A plastic chuck for 300 mm wafers turns at 4,000 rpm, and this part joins it to the steel spindle, keeps it square and passes vacuum of 51 kPa. Heights run from the chuck's underside: the chuck is 9 thick, with a 20 bore and four M4 threads, in steel inserts flush with its underside, on a circle of 44; the spindle's collar, 19 across with flats 15.95 apart, ends at -10, and its 12 nose, with an O-ring and a central M5 thread, at 0.5; vacuum comes up a 4 bore in the spindle and passes the M5 screw by a 2 bore through it; a fixed cap reaches up to -6 round a 30 bore, whose floor is at -15. Peak torque is 1.15 N m, water with dilute ammonia or peroxide can splash it, nothing may touch the wafer at 9, and each of the 40 machines a year takes one.

An error of 0.01 mm across the 19 collar grows to 0.16 across a 300 wafer. A plastic seat would creep under its screw, so the hub is 316L, and the M5 screw pulls steel on steel.

It is turned from bar. The seat on the collar is then milled with the flange's face lying on the jaws, which makes the two parallel. A 12 bore centres it on the nose and ends 1 above it, so only the collar squares the hub. A slot 16 wide and 4 deep takes the torque on the flats.

The flange, 56 x 4, spreads the four screws under the chuck, and a 20 spigot centres the chuck. An O-ring of 26 x 1.5 in the flange, inside the screws, keeps the vacuum. The screw's seat lies 4 under the wafer, room for a low head. The 28 shank turns in the cap with 1 to spare all round.

CAD program (build123d, mm):

```python
"""Chuck hub. Centred by the spindle's nose, squared by its collar and driven by its flats; every screw pulls steel on steel. z = 0 is the chuck's upper face, 9 above its underside."""

from math import cos, radians, sin, tan
from build123d import *

UP = (0, 0, 1)
CHUCK_T = 9
CHUCK_HUB, CHUCK_WEB, CHUCK_SCREW_SEAT = 23, 7.5, 4  # the hub's foot, its socket's end and its top, under the chuck's face
CHUCK_HUB_D = 28
CHUCK_SPIGOT = 20
CHUCK_FLANGE = (56, 4)
CHUCK_SLOT = 4
FLANGE_GROOVE = (26, 30)
INSERT, INSERT_PCD = (4, 5, 6), 44  # thread, outside, length
NOSE_D = 12
COLLAR_FLATS = 16
NOSE_FIT = -0.01
RING_SEAT = 1.15
METRIC = {2: (0.4, 2.4, 3.8, 1.5, 4, 1.6), 3: (0.5, 3.4, 5.5, 2.5, 5.5, 2.4), 4: (0.7, 4.5, 7, 3, 7, 3.2), 5: (0.8, 5.5, 8.5, 4, 8, 4.7),
          6: (1, 6.6, 10, 5, 10, 5.2), 8: (1.25, 9, 13, 6, 13, 6.8)}
STANDING = (Align.CENTER, Align.CENTER, Align.MIN)
CUT = Mode.SUBTRACT


def polar(r, angle):
    return r * cos(radians(angle)), r * sin(radians(angle))


def circle_of(d, count, start=0):
    return [polar(d / 2, start + 360 * k / count) for k in range(count)]


def facing(at, way):
    """The place whose z axis points that way."""
    return Location(Plane(at, z_dir=way))


def disc(d, z0, z1, at=((0, 0),), mode=Mode.ADD):
    with Locations(*[(x, y, z0) for x, y in at]):
        Cylinder(d / 2, z1 - z0, align=STANDING, mode=mode)


def bore(d, z0, z1, at=((0, 0),)):
    disc(d, z0, z1, at, CUT)


def block(x0, x1, y0, y1, z0, z1, mode=Mode.ADD):
    with Locations((x0, y0, z0)):
        Box(x1 - x0, y1 - y0, z1 - z0, align=Align.MIN, mode=mode)


def lead_in(d, size, way, *mouths, angle=45):
    """Widens the mouths of holes by size a side."""
    with Locations(*[facing(mouth, way) for mouth in mouths]):
        Cone(d / 2 + size, d / 2, size / tan(radians(angle)), align=STANDING, mode=CUT)


def turned(*corners, mode=Mode.ADD):
    """A profile of (radius, z), revolved about z."""
    with BuildSketch(Plane.XZ) as profile:
        Polygon(*corners, align=None)
    revolve(profile.sketch, Axis.Z, mode=mode)


def groove(inside, outside, z0, z1):
    turned((inside / 2, z0), (outside / 2, z0), (outside / 2, z1), (inside / 2, z1), mode=CUT)


INSERTS = circle_of(INSERT_PCD, 4, 45)
FLANGE_Z = -CHUCK_T - CHUCK_FLANGE[1]

with BuildPart() as hub:
    disc(CHUCK_HUB_D, -CHUCK_HUB, FLANGE_Z)
    disc(CHUCK_FLANGE[0], FLANGE_Z, -CHUCK_T)
    disc(CHUCK_SPIGOT + NOSE_FIT, -CHUCK_T, -CHUCK_SCREW_SEAT)
    chamfer(hub.edges().group_by(Axis.Z)[0] + hub.edges().group_by(Axis.Z)[-1], 0.5)
    bore(METRIC[5][1], -CHUCK_HUB, 0)
    bore(NOSE_D, -CHUCK_HUB, -CHUCK_WEB)
    block(-CHUCK_HUB_D, CHUCK_HUB_D, -COLLAR_FLATS / 2, COLLAR_FLATS / 2, -CHUCK_HUB, CHUCK_SLOT - CHUCK_HUB, CUT)
    lead_in(NOSE_D, 0.6, UP, (0, 0, CHUCK_SLOT - CHUCK_HUB), angle=30)
    groove(*FLANGE_GROOVE, -CHUCK_T - RING_SEAT, -CHUCK_T)
    bore(METRIC[INSERT[0]][1], FLANGE_Z, -CHUCK_T, INSERTS)

result = hub.part
```
